Six columns stand in a ring inside a multi-plate brake. They space the lid from the base, centre it, and keep the steel plates from turning. 720 a year.

Interfaces of each column:
- Base and lid faces, 60 apart. Each has a 12 mm seat, 4 deep, in line with the other.
- An M8 screw runs through the column from lid to base.
- The plates slide on it in notches 16.4 wide, over about the lower 45 mm of its height.

What it carries:
- The brake can hold 1,100 N m. The columns stand at radius 72, so each takes 2.55 kN sideways.
- Air pushes the lid off with 6.07 kN, shared by the six screws.

It runs dry, with some lining dust.

The column is a spacer, a dowel and a key at once, so one turned piece does all three: 16 outside, drilled 8.5 for the screw.

The 16 mm body leaves 0.2 mm a side in the notches, enough for the plates to slide. Its shoulders are 60 apart and carry the screw's clamping force.

At each end an 11.9 mm spigot, 3.5 long, enters the 12 mm seat. It has 0.1 mm of play to centre the lid and stops 0.5 short of the bottom, so the shoulders always seat first.

The lid stands on the columns alone, so it can't prop their tops against the brake's torque, and each column is a cantilever from the base. With the load spread over its lower 45 mm, its foot sees 2.55 kN x 22.5 mm = 57 N m. Its section of 370 mm³ puts that at 155 MPa, which the steel bears easily. The screw must keep the foot from tipping over its shoulder's edge, 7.5 mm from the middle: that takes 57 N m / 7.5 mm = 7.6 kN, and 1 kN more for the air. An M8 screw of class 8.8, tightened to 25 N m, gives about 15 kN. I choose 42CrMo4 bright bar, since the plates' thin edges bear on the same lines at every stop and softer steel would notch sooner.

CAD program (CadQuery, mm):

```python
"""Tie tube."""

import cadquery as cq

TIE_D = 16
TIE_BORE = 8.5
TIE_L = 60
TIE_SEAT, TIE_SEAT_DEEP, TIE_PLAY = 12, 4, 0.1  # the tubes' spigots centre the lid on the base

spigot, out = TIE_SEAT - TIE_PLAY, TIE_SEAT_DEEP - 0.5

spigots = (
    cq.Workplane("XY", origin=(0, 0, -out))
    .circle(spigot / 2)
    .extrude(TIE_L + 2 * out)
    .faces("|Z")
    .edges()
    .chamfer(0.5)
)

result = (
    cq.Workplane("XY")
    .circle(TIE_D / 2)
    .extrude(TIE_L)
    .faces("|Z")
    .edges()
    .chamfer(0.5)
    .union(spigots)
    .faces(">Z")
    .workplane(origin=(0, 0, 0))
    .hole(TIE_BORE)
)
```
